This cover closes the top of a pool robot over its propeller and lets the jet out upward. Owners take it off to clear the pump.

Datum: robot centre at pool-floor level; x across, z up, mm.
- Opening: x −57.3 to 63.3, y ±37.8, corners R8.3. Its long sides have a ledge that reaches in to y ±35, 2.5 below the crown, z = 256 − x²/820 − y²/384. Finish flush.
- The frame at the −x end is 4.2 thick and open beneath.
- Propeller: 64 across, axis x = 5, in a duct ending at z = 243.5.
- Cable hole: 28 across at x = −61, with a 41 counterbore down to z = 248, shared with the frame. The cable's boot fills the hole.
- Lock at x = 52.5: head 17, seated at z = 249.3; stem 5, snap bead 5.9, wings 15.2 x 2.8. It needs a 2 mm floor and stays captive. Its wings turn under a plate of the frame: x 43 to 64.5, y ±12, z 244.9 to 247.2.

Flow is 16 m³/h. No 12 mm test finger may pass. Sun and chlorine. 20,000 a year.

The cover must pass the jet, stop a finger and come off at one end. It is moulded in ASA, which stands the sun, with a 2.5 mm skin that follows the crown.

Sixteen spokes, 1.7 mm wide at the foot, run from a 21 mm hub to a 65 mm opening. The largest round probe between them is about 9 mm. The spokes are nearly 8 mm deep at the rim, so they are stiff while blocking little flow. Their underside is at z = 244, 0.5 mm above the duct.

Two tongues, 5 mm wide, reach 3.5 mm past the −x edge and hook under the frame, one on each side of the cable hole. The lock then only has to hold the other end.

The lock's hole is 5.3 mm, smaller than its 5.9 mm bead. Slots on both sides let the hole's edges give as the bead snaps through.

The part in FreeCAD (millimetres):

```python
"""Outlet cover."""

import math
import FreeCAD as App
import Part
from FreeCAD import Vector

WALL = 2.5
DOME_TOP, DOME_RX, DOME_RY = 256, 410, 192  # the crown's height, and its radii along x and y at the top
LEDGE = 4.2
OUTLET_X, OUTLET_END, OUTLET_Y, OUTLET_R = 57, 63, 37.5, 8  # the cover runs from -OUTLET_X to OUTLET_END
PUMP_X, GRILLE_D, GRILLE_Z, SPOKES, GRILLE_HUB = 5, 65, 244, 16, 21
CABLE_X, CABLE_D, CABLE_DISH, CABLE_Z = -61, 28, 41, 248
COIN_X, COIN_D, COIN_Z = 52.5, 17, 249.6
COIN_STEM = 5
COIN_WING = (7.6, 1.4, 1.6)
X, Y, Z = Vector(1, 0, 0), Vector(0, 1, 0), Vector(0, 0, 1)


def box(x0, x1, y0, y1, z0, z1):
    return Part.makeBox(x1 - x0, y1 - y0, z1 - z0, Vector(x0, y0, z0))


def block(start, end, x0, x1, y0, y1, draft):
    """A rectangle drawn along z from start to end; draft narrows it toward the end."""
    by = abs(end - start) * math.tan(math.radians(draft))
    low, high = (0, by) if end > start else (by, 0)
    # the wedge narrows along y, and is then stood upright
    wedge = Part.makeWedge(x0 + low, min(start, end), -y1 + low, -y1 + high, x0 + high,
                           x1 - low, max(start, end), -y0 - low, -y0 - high, x1 - high)
    return wedge.rotated(Vector(0, 0, 0), X, 90)


def peg(start, end, x, d, draft=0.0):
    """A round boss or core pin along z, d across at its end and wider at its start by the draft."""
    length = abs(end - start)
    base, way = Vector(x, 0, start), Vector(0, 0, math.copysign(1, end - start))
    if draft:
        return Part.makeCone(d / 2 + length * math.tan(math.radians(draft)), d / 2, length, base, way)
    return Part.makeCylinder(d / 2, length, base, way)


def turned(profile):
    """A profile of (radius, z) revolved about z."""
    points = [Vector(r, 0, z) for r, z in profile]
    return Part.Face(Part.makePolygon(points + points[:1])).revolve(Vector(0, 0, 0), Z, 360)


def around(count, solid, start=0):
    return [solid.rotated(Vector(0, 0, 0), Z, start + 360 * k / count) for k in range(count)]


def dome(x, y, depth=0.0):
    return DOME_TOP - depth - x * x / (2 * (DOME_RX - depth)) - y * y / (2 * (DOME_RY - depth))


def under_dome(depth=0.0):
    """All that lies so far under the crown."""
    reach = 200
    sag_x, sag_y = dome(0, 0, depth) - dome(reach, 0, depth), dome(0, 0, depth) - dome(0, reach, depth)
    crown = Part.BezierSurface()
    crown.increase(2, 2)
    for i in (-1, 0, 1):
        for j in (-1, 0, 1):
            z = DOME_TOP - depth + (-sag_x if i else sag_x) + (-sag_y if j else sag_y)
            crown.setPole(i + 2, j + 2, Vector(i * reach, j * reach, z))
    return crown.toShape().extrude(Z * -300)


def keyhole(d):
    # the stem's seam is turned into the wing
    stem = peg(235, 260, COIN_X, d).rotated(Vector(COIN_X, 0, 0), Z, 90)
    wing = box(COIN_X - COIN_WING[1] - 0.3, COIN_X + COIN_WING[1] + 0.3, -COIN_WING[0] - 0.4, COIN_WING[0] + 0.4, 235, 260)
    return stem.fuse(wing)


spoke = block(GRILLE_Z, DOME_TOP, GRILLE_HUB / 2 - 1, GRILLE_D / 2 + 1, -0.85, 0.85, 0.7)
hub = peg(GRILLE_Z, DOME_TOP, 0, GRILLE_HUB, 0.7)
envelope = turned([(0, 240), (40, 240), (40, 251), (GRILLE_HUB / 2 + 1, 253.8), (0, 253.8)])
# the envelope's seam falls between two spokes
envelope = envelope.rotated(Vector(0, 0, 0), Z, 180 / SPOKES)
grille = hub.multiFuse(around(SPOKES, spoke)).removeSplitter().common(envelope)

cover = box(-OUTLET_X, OUTLET_END, -OUTLET_Y, OUTLET_Y, 230, 270)
cover = cover.makeFillet(OUTLET_R, [e for e in cover.Edges if e.BoundBox.ZLength > 39])
cover = cover.common(under_dome())

hollow = under_dome(WALL)
for boss in (peg(260, GRILLE_Z, PUMP_X, GRILLE_D + 4.4, 1),
             peg(260, COIN_Z - 2.3, COIN_X, COIN_D + 2.4, 1),
             peg(260, CABLE_Z - 2.2, CABLE_X, CABLE_DISH + 4.4, 1)):
    hollow = hollow.cut(boss)
cover = cover.cut(hollow)

pump = Vector(PUMP_X, 0, 0)
opening = turned([(0, 240), (GRILLE_D / 2 - 0.2, 240), (GRILLE_D / 2, DOME_TOP - 3), (GRILLE_D / 2 + 2.5, DOME_TOP + 1), (0, DOME_TOP + 1)])
cover = cover.cut(opening.translated(pump))
cover = cover.fuse(grille.translated(pump)).removeSplitter()
dish = turned([(0, 251.5), (2.5, 251.5), (3, 250.5), (6.5, 250.5), (7.5, 256), (0, 256)])
cover = cover.cut(dish.translated(pump))
cover = cover.cut(peg(240, 248.3, PUMP_X, GRILLE_HUB - 4.4, 1))

cover = cover.cut(peg(260, CABLE_Z, CABLE_X, CABLE_DISH, 3))
cover = cover.cut(peg(260, 230, CABLE_X, CABLE_D))
cover = cover.cut(peg(260, COIN_Z - 0.3, COIN_X, COIN_D + 0.4, 1))
cover = cover.cut(keyhole(COIN_STEM + 0.3))
# slots beside the keyhole let its sides give, so that the lock's bead snaps through
for x in (COIN_X + 3.9, COIN_X - 5):
    cover = cover.cut(box(x, x + 1.1, -6.8, 6.8, 240, COIN_Z))

# two tongues that hook under the frame
for y in (24.5, -29.5):
    roof = dome(OUTLET_X + 3, y + 5 * (y > 0), LEDGE) - 0.05
    points = [Vector(u - OUTLET_X, y - 1, roof + v) for u, v in ((0, 3), (0, 0), (-3.5, 0), (-3.5, -1.8), (2, -2), (2.6, 3.3))]
    tongue = Part.Face(Part.makePolygon(points + points[:1])).extrude(Y * 7)
    cover = cover.fuse(tongue.common(block(251, 240, -70, -40, y, y + 5, 1)))

result = cover.removeSplitter()
Part.show(result)
```
